- Seals a moving rod where it passes from the warm gas space of a helium refrigerator into the crankcase above.
- Rod: hardened, ground steel, 11.96 mm across. It moves 25 mm up and down, twice a second, for a year between services.
- Chamber: 18 mm bore, floor at 0 and roof at 3.5 mm. The roof has a 12.5 mm hole for the rod; the floor is a bushing fitted last.
- An NBR O-ring, 13.5 × 2.5 mm, is already in the chamber when this part is pushed up through it. The part must then hold the O-ring squeezed by 15 to 28%.
- Pressure: 7 bar above, 7 to 22 bar below.
- Dry helium near room temperature, with no oil or grease.
- 300 a year.

In a year the rod slides 2 × 25 mm × 2/s × 31.5 million s = 3,150 km without oil. Rubber would not last against it, so a ring of filled PTFE does the rubbing and the O-ring presses it inward and seals behind it.

The ring is turned from bar. Its bore is 11.96 mm, the same as the rod, and its wall is about 1 mm, thin enough for the O-ring to keep closing it as it wears. The outside is 14 mm. That leaves (18 − 14) / 2 = 2 mm for the 2.5 mm cord, a squeeze of 20%. At 3.3 mm long it has 0.2 mm of end play.

The top end goes in first, so it has a lead-in of 20 degrees over 1.1 mm, with both edges rounded by 0.3 mm. Its end face is then about 12.8 mm across and enters the O-ring, whose hole is 18 − 2 × 2.5 = 13 mm in the chamber. A square end would catch the rubber.

CAD program (CadQuery, mm):

```python
"""Rod seal."""

from math import radians, tan
import cadquery as cq

ROD_SEAL_LEAD = 1.1
LEAD_TAPER = 2 * tan(radians(20))
LEAD_R = 0.3
ROD_D = 12
ROD_SEAL_D = 14
ROD_SEAL_L = 3.3
ROD_SEAL_BORE = ROD_D - 0.04
ROD_SEAL = [
    (ROD_SEAL_BORE, 0),
    (ROD_SEAL_D, 0),
    (ROD_SEAL_D, ROD_SEAL_L - ROD_SEAL_LEAD),
    (ROD_SEAL_D - LEAD_TAPER * ROD_SEAL_LEAD, ROD_SEAL_L),
    (ROD_SEAL_BORE, ROD_SEAL_L),
]

seal = (
    cq.Workplane("XZ")
    .polyline([(d / 2, z) for d, z in ROD_SEAL])
    .close()
    .revolve(360, (0, 0, 0), (0, 1, 0))
    .faces("%CONE")
    .edges("%CIRCLE")
    .fillet(LEAD_R)
)

result = seal
```
